Core of a clockwise propeller blade. A closed skin of PA6-GF30 is moulded round it afterwards, in a mould that has the blade's outer shape.

- Datum: the blade's pivot, a 10 mm screw. Hub washers clamp the root there, 15 mm apart; the root's eye is 36 mm across.
- Blade, as distance from pivot: chord as seen from above x thickness along the screw, pitch, rise, lead of the front edge. 32: 35 x 14, 0°, 0, 17.5. 135: 100 x 12, 20.5°, 3.5, 32. 270: 91 x 10, 15°, 11, 27. 430: 65 x 7, 12°, 21, 16. 510: 54 x 5, 11°, 26, 10. Tip at 648.
- The skin should be no more than about 7 mm thick, or it sinks and forms voids.
- The core must not shift while the skin is injected.
- The whole blade pulls outward with about 8 kN at 2,700 rpm and lifts 260 N.
- 40,000 a year.

The core exists to split a thick blade into walls that can be moulded. It is injected from the root in PA6-GF30, the skin's own material, so the two bond, and later swell and expand alike. The core has already shrunk when the skin is moulded, so the skin shrinks on it and stays slightly in tension.

It fills the middle 36% of the blade's thickness. Where the blade is 12 mm thick, that is 4.3 mm of core with 3.8 mm of skin on each side. Along the chord it runs from 7 to 74%, and it stops 510 mm from the pivot, where the blade is only 5 mm thick and needs no core.

At the pivot a 17 mm boss stands the full 15 mm high, so the washers clamp on the core too. Its bore is 10.2 mm. A 28 mm flange, 6 mm thick, spreads the pull into the skin.

Six pips, 10 x 3 mm, in pairs at 135, 270 and 430 mm, reach both blade surfaces. The second mould closes on them and holds the core in the middle of the thickness. Flush pips alone would not hold it sideways: it could swing round the mould's pivot pin, by about 3 mm toward the front edge at 430 mm, where the skin ahead of it is only 4.6 mm wide. So the two pips at 430 mm stand 2 mm proud of the blade's lower face, in pockets of the second mould that hold their sides; they are trimmed flush afterwards. The skin's designer is asked for the trimming and for these pockets: 2 mm deep, so that the pips still rest on the mould, 0.1 mm wider than the pips, and 1 mm longer at each end, because the core's length varies with shrinkage and heat.

The model, in CadQuery:

```python
"""Spar CW."""

import math
import cadquery as cq

PIN_D = 10
CAST_DRAFT = 2
PROP_D = 1397
BLADE_PIVOT = 50
BLADE_ROOT_T = 15
CAMBER = 0.05  # of the chord
SPAR_SHARE, SPAR_END, SPAR_EYE, SPAR_BOSS_D, SPAR_PIP, SPAR_PIP_R = 0.36, 560, (28, 6), 17, (10, 3), (185, 320, 480)  # the blade's first shot
SPAR_FOOT = 2  # the outermost pips stand so far proud of the blade's lower face, until they are trimmed
STATIONS = [(BLADE_PIVOT, 35, 14, 0, 0, 17.5), (66, 35, 14, 0, 0, 17.5), (82, 35, 14, 0, 0, 17.5), (108, 45, 14, 10, 0.5, 19), (140, 74, 13, 18.5, 1.5, 27), (185, 100, 12, 20.5, 3.5, 32),
            (245, 102, 11, 17.5, 7, 31), (320, 91, 10, 15, 11, 27), (400, 78, 8.5, 13, 16, 22), (480, 65, 7, 12, 21, 16), (560, 54, 5, 11, 26, 10),
            (630, 44, 3.5, 10, 30, 4), (675, 34, 2.5, 9.5, 33, -1), (PROP_D / 2, 20, 2, 9.5, 35, -8)]


def slope(angle):
    return math.tan(math.radians(angle))


def camber_line(station, share):
    """The middle of the blade at a share of a station's chord, from the leading edge, which lies toward -Y."""
    radius, chord, thick, pitch, rise, lead = station
    ahead = lead - chord * share
    arch = 6.75 * CAMBER * chord * share * (1 - share) ** 2 if pitch else 0
    return cq.Vector(radius - BLADE_PIVOT, -ahead, rise + ahead * slope(pitch) + arch)


def aerofoil(station, shares, part=1):
    """A section of the blade, or a part of its thickness: a full nose and a thin, blunt tail keep its mass forward. The shank, which has no pitch, is oval."""
    def point(share, side):
        half = (station[2] - 0.3) * share**0.5 * (1.65 * (1 - share) ** 1.75 if station[3] else (1 - share) ** 0.5)
        return camber_line(station, share) + cq.Vector(0, 0, side * part * (half + 0.5 * share))

    nose, *shares = shares
    points = [*(point(s, 1) for s in reversed(shares)), point(nose, 0), *(point(s, -1) for s in shares)]
    steps = [(s - nose) ** 0.5 for s in shares]
    skin = cq.Edge.makeSpline(points, parameters=[*(-s for s in reversed(steps)), 0, *steps])
    return cq.Wire.assembleEdges([skin, cq.Edge.makeLine(points[-1], points[0])])


def blade_boss(plan, thick):
    """Drafted both ways from the parting."""
    return plan.extrude(thick / 2, taper=CAST_DRAFT).mirror("XY", union=True)


def blade_eye(d, thick):
    return blade_boss(cq.Workplane("XY").circle(d / 2), thick)


def blade_form():
    """About its pivot, along X: a shank that runs out into the aerofoil without a step."""
    return cq.Workplane(obj=cq.Solid.makeLoft([aerofoil(station, (0, 0.02, 0.08, 0.2, 0.4, 0.6, 0.8, 1)) for station in STATIONS]))


def spar_form():
    """The middle third of the blade's thickness, with the pivot's boss."""
    sections = [aerofoil(station, (0.07, 0.08, 0.12, 0.22, 0.4, 0.6, 0.74) if station[3] else (0.13, 0.14, 0.18, 0.3, 0.5, 0.7, 0.87), SPAR_SHARE) for station in STATIONS]
    beyond = cq.Workplane("YZ", origin=(SPAR_END - BLADE_PIVOT, 0, 0)).rect(300, 300).extrude(PROP_D / 2)
    return (
        cq.Workplane(obj=cq.Solid.makeLoft(sections))
        .cut(beyond)
        .union(blade_eye(*SPAR_EYE))
        .union(blade_eye(SPAR_BOSS_D, BLADE_ROOT_T))
    )


def spar_pips():
    """They hold the spar in the middle of the blade's thickness in the second mould; the feet of the outermost pair hold it sideways."""
    pip = blade_boss(cq.Workplane("XY").rect(*SPAR_PIP), BLADE_ROOT_T + 2)
    return [pip.translate(camber_line(station, share)) for station in STATIONS if station[0] in SPAR_PIP_R for share in (0.25, 0.5)]


blade = blade_form()
pips = spar_pips()

part = spar_form()
for pip in pips:
    part = part.union(blade.intersect(pip))
for pip in pips[-2:]:  # feet for the second mould's pockets
    part = part.union(blade.translate((0, 0, -SPAR_FOOT)).intersect(pip))

result = part.cut(cq.Workplane("XY").circle((PIN_D + 0.2) / 2).extrude(BLADE_ROOT_T, both=True))
```
